- Spacer on a robot's elbow shaft, between two bearings and through one ear of a fork. It stands still while the hubs on both sides swing.
- Positions along the shaft, from the arm's middle plane:
  - 65 and 175 mm: end faces of the bearings' inner rings, 60 mm inside and 80 mm outside
  - 86 to 150 mm: the ear, bored to 80 mm
  - 150 to 151 mm: a shim, 80 × 100 mm, which this part must press against the ear
  - 69 to 79 and 161 to 171 mm: lip seals for an 80 mm shaft
  - 160 mm: face of a swinging hub
- The shaft is 60 mm; a nut clamps the whole stack.
- Radial load into the ear, at rest: at most 27 kN.
- Greased, dusty hall. Yearly need: 60.

One turned piece does three jobs here: spacer, journal and seal track. It is 110 mm long, from ring to ring, with a 60 mm bore and 10 mm of wall, so its ends cover nearly the full faces of the inner rings.

The outside is 79.97 mm, which pushes through the 80 mm ear by hand. Over the ear's 64 mm the load presses with 27,000/(80 × 64) = 5.3 MPa, which is light for C45. Both seal lands have the same diameter and are ground, because the lips rub there. Grinding alone isn't enough in a dusty hall: C45 as delivered has only about 200 HB, and grit under the lips would wear grooves into it. Both lands are therefore induction-hardened to at least 55 HRC, which C45 reaches, and then ground. The seat in the ear, the collar's face on the shim, the bore and the end faces are finished after hardening too, because the heat can warp a 10 mm wall.

A 100 mm collar, 5 mm thick, starts at 151 mm and bears on the shim. It ends at 156 mm, 4 mm short of the swinging hub. Peeling the shim sets where the collar meets the ear, and so the bearing preload, without remaking the sleeve. The steel is blackened, which adds next to nothing to the fits.

The model, in build123d:

```python
"""Elbow sleeve."""

import math
from collections import namedtuple
from build123d import *

def polar(radius, angle):
    return radius * math.cos(math.radians(angle)), radius * math.sin(math.radians(angle))


CUT = Mode.SUBTRACT
SENSOR_PORT = 9.73  # G1/8
PITCH = {3: 0.5, 4: 0.7, 5: 0.8, 6: 1, 8: 1.25, SENSOR_PORT: 0.907, 10: 1.5, 12: 1.75, 16: 2, 18: 1, 20: 1.5, 24: 3, 30: 2, 45: 1.5, 55: 2, 210: 3}  # ISO 261; fine for sensors, plugs, rod, lock nuts and the balancer's can
CLINCH = {4: (5.4, 7.9, 2), 5: (6.4, 8.7, 2), 6: (8.7, 11, 4)}  # self-clinching nuts: shank, body, height


def belt(*wheels):
    """The face inside a belt that runs anticlockwise round (u, v, radius); a negative radius is a hollow."""
    touches = []
    for (u0, v0, r0), (u1, v1, r1) in zip(wheels, wheels[1:] + wheels[:1]):
        turn = math.atan2(v1 - v0, u1 - u0) - math.acos((r0 - r1) / math.hypot(u1 - u0, v1 - v0))
        touches.append(math.degrees(turn))
    arcs = []
    for (u, v, r), start, end in zip(wheels, touches[-1:] + touches, touches):
        sweep_by = (end - start) % 360 if r >= 0 else -((start - end) % 360)
        arcs.append([Vector(u, v) + Vector(polar(r, start + sweep_by * t)) for t in (0, 0.5, 1)])
    edges = [Edge.make_three_point_arc(*arc) for arc, wheel in zip(arcs, wheels) if wheel[2]]
    return Face(Wire(edges + [Edge.make_line(a[2], b[0]) for a, b in zip(arcs, arcs[1:] + arcs[:1])]))


def rounded(*corners):
    """The face inside corners (u, v, radius), given anticlockwise."""
    wheels = []
    for before, (u, v, r), after in zip(corners[-1:] + corners, corners, corners[1:] + corners[:1]):
        a, b = (Vector(before[0] - u, before[1] - v)).normalized(), (Vector(after[0] - u, after[1] - v)).normalized()
        centre = Vector(u, v) + (a + b) * (r / abs(a.cross(b).Z))
        wheels.append((centre.X, centre.Y, math.copysign(r, b.cross(a).Z)))
    return belt(*wheels)


def window(u, v, width, height, radius, angle=0):
    """A rectangle with round corners about (u, v)."""
    corners = [(a * width / 2, b * height / 2, radius) for a, b in ((-1, -1), (1, -1), (1, 1), (-1, 1))]
    return Pos(u, v) * Rot(0, 0, angle) * rounded(*corners)


def turned(profile, on=Plane.XY, mode=Mode.ADD):
    """The profile of (radius, height) revolved about a plane's normal."""
    revolve(on * outline(*[(r, 0, z) for r, z in profile]), Axis(on.origin, on.z_dir), mode=mode)


def hoop(inner, outer, start, end, on=Plane.XY, mode=Mode.ADD):
    turned([(inner / 2, start), (outer / 2, start), (outer / 2, end), (inner / 2, end)], on, mode)


def outline(*points):
    return Face(Wire.make_polygon(points))


def machine(cuts):
    """Takes the machined features out of the piece that is being built."""
    for cut in cuts.values():
        if isinstance(cut.d, tuple):
            tool = Solid.extrude(window(0, 0, *cut.d, 10), (0, 0, cut.depth))
        else:
            r, floor = (CLINCH[cut.d][0] if cut.kind == "nut" else cut.d) / 2, -cut.depth
            if cut.kind in ("face", "spigot"):
                inner = cut.cored / 2 * (cut.kind == "spigot")
                section = [(inner, 0), (r, 0), (r, cut.depth), (inner, cut.depth)]
            else:
                mouth = [(r, -cut.lead), (r + cut.lead, 0)] if cut.lead else [(r, 0)]
                pitch = PITCH[cut.d] if cut.kind == "tap" else 0  # a tap drill goes two pitches deeper
                end = [(0, floor - 2 * pitch), (r - pitch / 2, floor - 2 * pitch), (r - pitch / 2, floor)] if pitch else [(0, floor)]
                section = [*end, (r, floor), *mouth, (0, 0)]
            tool = Solid.revolve(outline(*[(u, 0, z) for u, z in section]), 360, Axis.Z)
        add([place * tool for place in seats(cut)], mode=CUT)


def seats(cut, above=0, frame=Location()):
    """The places of a feature's spots, at a height over its face."""
    return [frame * cut.face.location * Pos(u, v, above) for u, v in cut.spots]


HUB_SHAFT = 60
HUB_HALF, HUB_RING, JOURNAL = 80, 65, 80  # half width of the upper arm's hubs and over their inner rings; seal land
ELBOW_EAR = 150
TRIANGLE_HUB = (160, 285)
Turning = namedtuple("Turning", "start outside inside threads edge grooves", defaults=((), (), 0.8, ()))
SLIP = -0.03
COLLAR, SLEEVE_FLANGE, SHIM = 100, 6, 1  # the shim is peeled until the collars grip the fork just as the bearings are preloaded
ELBOW_SLEEVE_END = TRIANGLE_HUB[0] + HUB_HALF - HUB_RING
# Both seal lands are induction-hardened to at least 55 HRC, then ground; the ear's seat, the collar's face on the shim, bore and end faces are finished after hardening
ELBOW_SLEEVE = Turning(HUB_RING, ((JOURNAL + SLIP, ELBOW_EAR + SHIM), (COLLAR, ELBOW_EAR + SLEEVE_FLANGE), (JOURNAL + SLIP, ELBOW_SLEEVE_END)), ((HUB_SHAFT, ELBOW_SLEEVE_END),))


def contour(piece, inside=False):
    """The (radius, z) along the outside or the bore of a turned piece, with a lead-in on every edge that stands out."""
    steps, way = (piece.inside, -1) if inside else (piece.outside, 1)
    points, start = [], piece.start
    for k, (d, end) in enumerate(steps):
        first = d and (k == 0 or way * steps[k - 1][0] < way * d)
        last = d and (k == len(steps) - 1 or way * steps[k + 1][0] < way * d)
        points += [(d / 2 - way * piece.edge, start), (d / 2, start + piece.edge)] if first else [(d / 2, start)]
        points += [(d / 2, end - piece.edge), (d / 2 - way * piece.edge, end)] if last else [(d / 2, end)]
        start = end
    return points


def relief(thread):
    """The diameter and the two ends of a thread's relief groove."""
    d, tip, shoulder, *wide = thread
    return d - 1.5 * PITCH[d], *sorted((shoulder, shoulder + math.copysign(max([2 * PITCH[d], *wide]), tip - shoulder)))


piece = ELBOW_SLEEVE
cuts = None

with BuildPart() as part:
    outside = contour(piece)
    turned(outside + (contour(piece, True) or [(0, piece.start), (0, outside[-1][1])])[::-1])
    for thread in piece.threads:
        d, low, high = relief(thread)
        hoop(d, thread[0], low, high, mode=CUT)
    for d, z, wide in piece.grooves:
        hoop(d, max(piece.outside)[0], z - wide / 2, z + wide / 2, mode=CUT)
    machine(cuts or {})

result = part.part
```
